The board that commands a spraying drone's pumps needs an enclosure on the front of the tank. Datum: the mounting face, with z forward, x across and y up.

It sits against a level box tube, 20 mm high and centred on y = 0, with two M6 bolts at x = ±61. Guard tubes on both sides leave |x| below 72 mm free. The board is 76 × 46 mm and 1.6 mm thick, with 2.9 mm tapping screws at (±33, ±18). Its plugs and lead bends need 30 mm in front of it. One cable enters from above and three leave below, each side through a slot grommet for a 36 × 14 mm notch with a 2 mm groove. One of the three is the vented lead of the tank's level probe, which measures 0 to 4 kPa against the air in the box. The lid is held by 2.9 mm tapping screws at (±52, ±26), over a soft seal.

The box is splashed with spray, hosed daily and shaken by the rotors. It must open for repair with a screwdriver. 5,000 a year.

Posts, notches and lugs in one piece, 5,000 times a year, make this a moulding. PA6-GF30 is stiff enough to keep the rim flat between screws.

The body is 100 × 66 mm and 50 mm deep. Board posts 10.5 mm high put the board's front face at 12.1 mm, which leaves 38 mm for plugs and leads. The walls taper from 2.7 mm at the floor to 1.7 mm at the rim, where they fit the grommets' grooves.

Both cable notches open at the rim. The leads can be laid in sideways with their plugs on, and the lid then shuts them in. It also means that the tool needs no slides.

The lid's screw posts stand at the corners, partly outside the walls, so the screws lie outside the seal. They are cored from behind to avoid sinks. Two lugs, 4 mm thick, carry the M6 bolts outside the sealed room and end at x = ±69, between the guard tubes.

The sealed room breathes through its floor. Without a vent, its air would fall about 9 kPa below the outside when hosed down from 50 °C to 20 °C, which would draw water in past the grommets and is more than the level probe's whole range. So the floor has a 5 mm hole at (0, -18), below the box tube, covered inside by a 12 mm stick-on membrane that passes air but no water. It is an oil-repellent grade, as the wetting agents in the spray would soak a plain one, and it is stuck on before the board, which covers it. The hole lies along the tool's pull.

The model, in CadQuery:

```python
"""Payload box. Houses the pumps' board, on the box tube in front of the tank"""

import cadquery as cq

DRAFT = 1.0  # mouldings
CLEAR = {3: 3.4, 4: 4.5, 5: 5.5, 6: 6.6, 8: 8.4}
CORNERS = [(1, 1), (-1, 1), (-1, -1), (1, -1)]
STAY = 20
STAY_BOLT_X = 61
BOX = (100, 66, 50)
BOX_WALL = 2.2
BOX_BOARD_Z = 10.5
BOX_BOARD_SCREW = (33, 18)
BOX_SCREW = (52, 26)
BOX_VENT, BOX_VENT_D = (0, -18), 5  # below the box tube
BOX_PORT = (36, 14)


def four(x, y):
    return [(i * x, j * y) for i, j in CORNERS]


def centred(w, h, r):
    return cq.Sketch().rect(w, h).vertices().fillet(r)


def level(z):
    return cq.Workplane("XY", origin=(0, 0, z))


high = BOX[2]

# outer shape
body = level(0).placeSketch(centred(BOX[0], BOX[1], 8)).extrude(high, taper=0.6)
stay = level(0).placeSketch(centred(2 * STAY_BOLT_X + 16, STAY, 6)).extrude(4, taper=DRAFT)
screw_bosses = level(0).pushPoints(four(*BOX_SCREW)).circle(8.5 / 2).extrude(high, taper=0.6)

# inside
cavity = (
    level(high)
    .placeSketch(centred(BOX[0] - 2 * BOX_WALL, BOX[1] - 2 * BOX_WALL, 8 - BOX_WALL))
    .extrude(BOX_WALL - high, taper=0.6)
)
board_bosses = (
    level(1).pushPoints(four(*BOX_BOARD_SCREW)).circle(6.5 / 2).extrude(BOX_BOARD_Z - 1, taper=DRAFT)
)

# holes
board_holes = level(BOX_BOARD_Z).pushPoints(four(*BOX_BOARD_SCREW)).circle(2.3 / 2).extrude(1.8 - BOX_BOARD_Z)
stay_holes = (
    level(4).pushPoints([(STAY_BOLT_X, 0), (-STAY_BOLT_X, 0)]).circle(CLEAR[6] / 2).extrude(-4, taper=DRAFT)
)
# a 12 mm oil-repellent membrane covers it inside
vent = level(BOX_WALL).pushPoints([BOX_VENT]).circle(BOX_VENT_D / 2).extrude(-BOX_WALL, taper=DRAFT)
screw_holes = level(high).pushPoints(four(*BOX_SCREW)).circle(2.3 / 2).extrude(-12)
screw_cores = level(0).pushPoints(four(*BOX_SCREW)).circle(4.4 / 2).extrude(high - 15, taper=0.6)
port = level(high).rect(BOX_PORT[0], BOX[1] + 10).extrude(-BOX_PORT[1], taper=3)

result = (
    body.union(stay)
    .union(screw_bosses)
    .cut(cavity)
    .union(board_bosses)
    .cut(board_holes)
    .cut(stay_holes)
    .cut(vent)
    .cut(screw_holes)
    .cut(screw_cores)
    .cut(port)
)
```
